Each leg of an outdoor table ends in an open square tube, 20 mm outside and 17.6 mm inside, that leans 7.6° toward the table's centre along the diagonal. This part closes the end, keeps steel off the paving and stays in when the table is lifted. The tube's end is 4 mm from the floor, measured along the leg, and tie-down holes that begin 27 mm up must remain open. It bears up to 650 N, in sun and rain. With four to a table, 80,000 are needed a year.

A flat sole on a leaning leg would stand on one corner. I dome the sole to a 40 mm radius, so it touches the floor about 5 mm off the leg's axis, well inside the 20 mm square, and can go in any way round.

TPU suits this: it grips paving, takes the knocks and gives enough to be pushed in. The plug is 17.2 mm square and 14 mm long, so it ends 18 mm up, below the tie-down holes. Eight small ribs do the gripping. Each stands 0.4 mm into the tube wall at its root and less toward its tip, so the foot starts easily and tightens as it goes home. A shoulder as wide as the tube carries the load on the tube's end.

It is injection moulded and parted at that shoulder. The plug is cored from above to walls of about 2 mm, and 1° of taper lets it leave the mould.

CAD program (FreeCAD, mm):

```python
"""Foot."""

import FreeCAD as App
import Part
from FreeCAD import Vector
from math import atan, cos, degrees, radians, sqrt, tan

WALL = 1.2
TUBE, TUBE_R = 20, 2
LEAN = 5.4
SPLAY = degrees(atan(sqrt(2) * tan(radians(LEAN))))  # a leg's lean along the diagonal
SOLE, SOLE_R, FOOT_DEPTH, FOOT_WALL = 4, 40, 14, 2  # push-in feet
RIB_R, RIB_PITCH, RIB_GRIP = 1.5, 8, 0.4  # the feet's ribs, and how far the leg squeezes each

Z = Vector(0, 0, 1)


def rounded_square(size, radius, z):
    a = size / 2
    c = a - radius
    return Part.Wire([
        Part.makeLine(Vector(-c, -a, z), Vector(c, -a, z)),
        Part.makeCircle(radius, Vector(c, -c, z), Z, 270, 360),
        Part.makeLine(Vector(a, -c, z), Vector(a, c, z)),
        Part.makeCircle(radius, Vector(c, c, z), Z, 0, 90),
        Part.makeLine(Vector(c, a, z), Vector(-c, a, z)),
        Part.makeCircle(radius, Vector(-c, c, z), Z, 90, 180),
        Part.makeLine(Vector(-a, c, z), Vector(-a, -c, z)),
        Part.makeCircle(radius, Vector(-c, -c, z), Z, 180, 270),
    ])


def tapered_square(size, radius, z, height, taper=1):
    inset = abs(height) * tan(radians(taper))
    start = rounded_square(size, radius, z)
    end = rounded_square(size - 2 * inset, radius - inset, z + height)
    return Part.makeLoft([start, end], True, True)


inside = TUBE - 2 * WALL
grip = inside - 0.4

# a domed sole stands at any lean
dome = Part.makeSphere(SOLE_R, Vector(0, 0, SOLE_R / cos(radians(SPLAY))), Vector(0, -1, 0))
sole = Part.Face(rounded_square(TUBE, TUBE_R, 0)).extrude(Vector(0, 0, SOLE)).common(dome)

plug = tapered_square(grip, TUBE_R, SOLE, FOOT_DEPTH)

rib_span = 2 * (inside / 2 + RIB_GRIP - RIB_R)
ribs = []
for y in (-RIB_PITCH / 2, RIB_PITCH / 2):
    rib = Part.makeCone(RIB_R, RIB_R - RIB_GRIP / 2, FOOT_DEPTH - 2, Vector(-rib_span / 2, y, SOLE))
    ribs += [rib.rotated(Vector(0, 0, 0), Z, angle) for angle in (0, 90, 180, 270)]

hollow = tapered_square(grip - 2 * FOOT_WALL, 1.5, SOLE + FOOT_DEPTH, -(FOOT_DEPTH + 1))
floor_edges = [e for e in hollow.Edges if e.BoundBox.ZMax < SOLE]
hollow = hollow.makeFillet(1, floor_edges)

result = sole.multiFuse([plug] + ribs).removeSplitter().cut(hollow)
Part.show(result)
```
